An encoder rides on the tail of a motor shaft, and this part must keep its body from turning while letting it move 0.5 mm along the shaft, and pass little heat from the motor's drum, which reaches about 90 °C. Seen along the shaft from its axis, the body offers two M3 threads at (0, ±27.5) mm and the drum two at radius 40 mm, at 10 and 170 degrees, with the body's seats facing forward and the drum's rearward, apart only by the thickness of this part; the body must be adjustable by 5 degrees either way against the drum. The drum's recess is 88 mm across, a 28 mm boss fills the middle, and yearly need is 3,000.

Stiff against turning and soft lengthwise means a thin flat ring. It is laser-cut from 0.3 mm stainless spring steel, 2.5 mm wide at a mean radius of 27.5 mm; flat work needs no tool. Stainless conducts heat poorly, and the section is small.

The two pairs of fixings sit roughly a quarter turn apart, so four arcs do the bending. Taking the shorter ones as straight beams of about 30 mm, fixed at both ends, 0.5 mm of travel gives 3 × 195,000 × 0.3 × 0.5 / 30² ≈ 100 MPa. Curvature adds some, but spring steel has plenty in hand.

The ears carry curved slots, 3.4 mm wide, that give the 5 degrees either way. Fillets of 2 mm ease the corners where ears and pads join the ring. The ears end at radius 43.6 mm, just inside the recess.

The part in CadQuery (millimetres):

```python
"""Encoder coupling. A flat ring: stiff against turning, soft along the shaft."""

import math
import cadquery as cq

CLEARANCE = {3: 3.4, 4: 4.5, 5: 5.5}


def ring_of(radius, angles):
    return [(radius * math.cos(math.radians(a)), radius * math.sin(math.radians(a))) for a in angles]


COUPLING_T = 0.3
COUPLING_R = 27.5
COUPLING_W = 2.5
EAR_R, EAR_ANGLES, EAR_TRIM, EAR_W, EAR_NECK = 40, (10, 170), 5, 7.2, 8  # the ears fit one way, and their slots trim the phase by 5 degrees either way
COUPLING_SCREWS = ring_of(COUPLING_R, (90, 270))


def arc_slot(angle, width):
    """A slot bent along the ear radius, as thick as the coupling."""
    angles = (angle - EAR_TRIM, angle, angle + EAR_TRIM)
    outer = ring_of(EAR_R + width / 2, angles)
    inner = ring_of(EAR_R - width / 2, angles)
    return (
        cq.Workplane("XY")
        .moveTo(*outer[0])
        .threePointArc(outer[1], outer[2])
        .tangentArcPoint(inner[2], relative=False)
        .threePointArc(inner[1], inner[0])
        .tangentArcPoint(outer[0], relative=False)
        .close()
        .extrude(COUPLING_T)
    )


def discs(spots, d):
    return cq.Workplane("XY").pushPoints(spots).circle(d / 2).extrude(COUPLING_T)


rims = (COUPLING_R - COUPLING_W / 2, COUPLING_R + COUPLING_W / 2)

leaf = cq.Workplane("XY").circle(rims[1]).circle(rims[0]).extrude(COUPLING_T)
for angle in EAR_ANGLES:
    neck = (
        cq.Workplane("XY")
        .box(EAR_R - COUPLING_R, EAR_NECK, COUPLING_T, centered=(False, True, False))
        .translate((COUPLING_R, 0, 0))
        .rotate((0, 0, 0), (0, 0, 1), angle)
    )
    leaf = leaf.union(neck).union(arc_slot(angle, EAR_W))
leaf = leaf.union(discs(COUPLING_SCREWS, EAR_W))


def on_rim(edge):
    c = edge.Center()
    return abs(c.y) > 0.1 and any(abs(math.hypot(c.x, c.y) - r) < 1e-4 for r in rims)


leaf = leaf.edges("|Z").filter(on_rim).fillet(2)

for angle in EAR_ANGLES:
    leaf = leaf.cut(arc_slot(angle, CLEARANCE[3]))
leaf = leaf.cut(discs(COUPLING_SCREWS, CLEARANCE[3]))

result = leaf
```
